A print head's barrel carries heaters at 260 °C, and a guard must keep hands off them. The guard comes in two pieces so that it can be removed without dismantling the head; design one that serves for both sides. At the top it fits a round collar of 86 mm with four flats, 80 mm across, with M3 threads 9 mm below the guard's upper edge and 10 mm either side of each flat's centre. From that edge, the heaters lie between 58 and 263 mm down and reach 28 mm from the axis. The barrel ends at 276 mm, and the nozzle must stay free below. The head works close to printed walls, so the guard should be slim near the nozzle. 240 pieces a year.

Stainless sheet stands the heat and needs no paint that would burn off. At 1 mm it can be laser-cut flat and bent, with four bends for half of an eight-sided tube and a fifth for its floor.

The faces lie 82 mm apart outside, which fits the collar's 80 mm flats and leaves 12 mm of air to the heaters. Length is 279 mm, enough to cover the barrel's end. The corner faces widen toward the bottom, so the corners come in from 52 to about 46 mm off the axis, where the head nears the work.

Each piece stops half a millimetre short of the middle, so two of them meet with a 1 mm seam. Turned by 180°, the same piece makes the other side. Four 3.4 mm holes take its screws. Twelve slots, 24 × 4 mm, run down the broad face and let hot air out, and two upright slots sit low in the corner faces.

A floor keeps hands off from below. Without it, 27.5 mm lie open between the wall and the 25 mm nozzle, and the lowest heater is only 16 mm above the edge, within a finger's reach. The floor is bent in from the broad face's lower edge and fills its half of the outline to within 1 mm of the other walls. Its half-round notch of 16.5 mm radius leaves 4 mm round the nozzle, too little for a finger, and lets the piece come off sideways. The bend is 34 mm wide, with 2 mm cut free at each end so that it doesn't tear the corners. With the bottom shut, cool air comes in by the two low slots.

The model, in FreeCAD:

```python
"""Shroud half. The barrel's axis is z, pointing up; the guard's upper edge lies at z = -122."""

import math
import FreeCAD as App
import Part
from FreeCAD import Vector

CLEAR = {3: 3.4, 4: 4.5, 5: 5.5, 6: 6.6, 8: 9, 10: 11, 12: 13.5, 14: 15.5, 16: 17.5}
UP = Vector(0, 0, 1)
NEAR = Vector(0, -1, 0)
FAR = Vector(0, 1, 0)
REAR = Vector(1, 0, 0)


def mirrored(half):
    """A whole outline from its half above the first axis."""
    return half + [(x, -y) for x, y in reversed(half) if y]


def polygon(points, z):
    """A closed wire through corners (x, y) at a level."""
    return Part.makePolygon([Vector(x, y, z) for x, y in points + points[:1]])


def slot(length, width, depth):
    """A slot about the origin, long along y, that runs along x."""
    r = width / 2
    c = length / 2 - r
    wire = Part.Wire([
        Part.makeLine(Vector(0, -c, -r), Vector(0, c, -r)),
        Part.Arc(Vector(0, c, -r), Vector(0, c + r, 0), Vector(0, c, r)).toShape(),
        Part.makeLine(Vector(0, c, r), Vector(0, -c, r)),
        Part.Arc(Vector(0, -c, r), Vector(0, -c - r, 0), Vector(0, -c, -r)).toShape(),
    ])
    return Part.Face(wire).extrude(Vector(depth, 0, 0))


SHROUD_HALF, SHROUD_T, SHROUD_Z, SHROUD_CORNER, SHROUD_SEAM = 41, 1, (-122, -401), (9, 21), 1
SHROUD_BEND_R, SHROUD_SLOT, SHROUD_SLOT_Z, SHROUD_SCREW = 1, (38, 8), -373, (10, -131)
SHROUD_VENT, SHROUD_VENTS_Z = (24, 4), range(-164, -350, -16)
# The floor: width and depth of its bend, the relief at the bend's ends, the gap to the other walls, and the notch's radius round the nozzle
SHROUD_FOLD, SHROUD_RELIEF, SHROUD_GAP, SHROUD_NOTCH = (34, 3), 2, 1, 16.5


def shroud_body(inset):
    """An eight-sided tube whose corner faces widen toward the nozzle."""
    wires = []
    for z, corner in zip(SHROUD_Z, SHROUD_CORNER):
        a, b = SHROUD_HALF - inset, SHROUD_HALF - corner - inset * math.tan(math.pi / 8)
        wires.append(polygon(mirrored([(a, b), (b, a), (-b, a), (-a, b)]), z))
    body = Part.makeLoft(wires, True, True)
    return body.makeFillet(SHROUD_BEND_R + SHROUD_T - inset, [e for e in body.Edges if e.Length > 200])


def shroud_floor():
    """The floor of one half, with the bend that joins it to the broad face."""
    (width, depth), low, inset = SHROUD_FOLD, SHROUD_Z[1], SHROUD_T + SHROUD_GAP
    wall, start = SHROUD_HALF - SHROUD_T, SHROUD_HALF - depth
    a, b = SHROUD_HALF - inset, SHROUD_HALF - SHROUD_CORNER[1] - inset * math.tan(math.pi / 8)
    outer = SHROUD_BEND_R + SHROUD_T
    x, z = SHROUD_HALF - outer, low + outer  # the bend's axis
    s = math.sqrt(0.5)

    def at(px, pz):
        return Vector(px, -width / 2, pz)

    bend = Part.Wire([
        Part.Arc(at(SHROUD_HALF, z), at(x + outer * s, z - outer * s), at(x, low)).toShape(),
        Part.makeLine(at(x, low), at(start, low)),
        Part.makeLine(at(start, low), at(start, low + SHROUD_T)),
        Part.makeLine(at(start, low + SHROUD_T), at(x, low + SHROUD_T)),
        Part.Arc(at(x, low + SHROUD_T), at(x + SHROUD_BEND_R * s, z - SHROUD_BEND_R * s), at(wall, z)).toShape(),
        Part.makeLine(at(wall, z), at(SHROUD_HALF, z)),
    ])
    bend = Part.Face(bend).extrude(Vector(0, width, 0))
    plate = Part.Face(polygon(mirrored([(start, a + b - start), (b, a), (SHROUD_SEAM / 2, a)]), low))
    plate = plate.extrude(Vector(0, 0, SHROUD_T))
    plate = plate.cut(Part.makeCylinder(SHROUD_NOTCH, SHROUD_T + 2, Vector(0, 0, low - 1)))
    return bend.fuse(plate)


half = shroud_body(0).cut(shroud_body(SHROUD_T))
half = half.common(Part.makeBox(50, 100, 300, Vector(SHROUD_SEAM / 2, -50, SHROUD_Z[1] - 10)))

# room for the floor's bend and its reliefs; the wall runs on between the reliefs to where the bend starts
fold_w, fold_d = SHROUD_FOLD
relief_w = fold_w + 2 * SHROUD_RELIEF
bend_z = SHROUD_Z[1] + SHROUD_BEND_R + SHROUD_T
room = Part.makeBox(2 * fold_d, relief_w, 2 * fold_d, Vector(SHROUD_HALF - fold_d, -relief_w / 2, SHROUD_Z[1] - fold_d))
tongue = Part.makeBox(2 * fold_d, fold_w, 2 * fold_d, Vector(SHROUD_HALF - fold_d, -fold_w / 2, bend_z))
half = half.cut(room.cut(tongue))
half = half.fuse(shroud_floor()).removeSplitter()

cuts = []
for way in (-1, 1):
    tool = slot(*SHROUD_SLOT, 70).rotated(Vector(0, 0, 0), REAR, 90).rotated(Vector(0, 0, 0), UP, 45 * way)
    cuts.append(tool.translated(Vector(0, 0, SHROUD_SLOT_Z)))
for z in SHROUD_VENTS_Z:
    cuts.append(slot(*SHROUD_VENT, SHROUD_HALF + 1).translated(Vector(0, 0, z)))

# Screw holes
out, (offset, screw_z) = SHROUD_HALF + 1, SHROUD_SCREW
for spot, way in (
    (Vector(offset, -out, screw_z), NEAR),
    (Vector(offset, out, screw_z), FAR),
    (Vector(out, -offset, screw_z), REAR),
    (Vector(out, offset, screw_z), REAR),
):
    cuts.append(Part.makeCylinder(CLEAR[3] / 2, SHROUD_T + 2, spot, way * -1))

for tool in cuts:
    half = half.cut(tool)

result = half
Part.show(result)
```
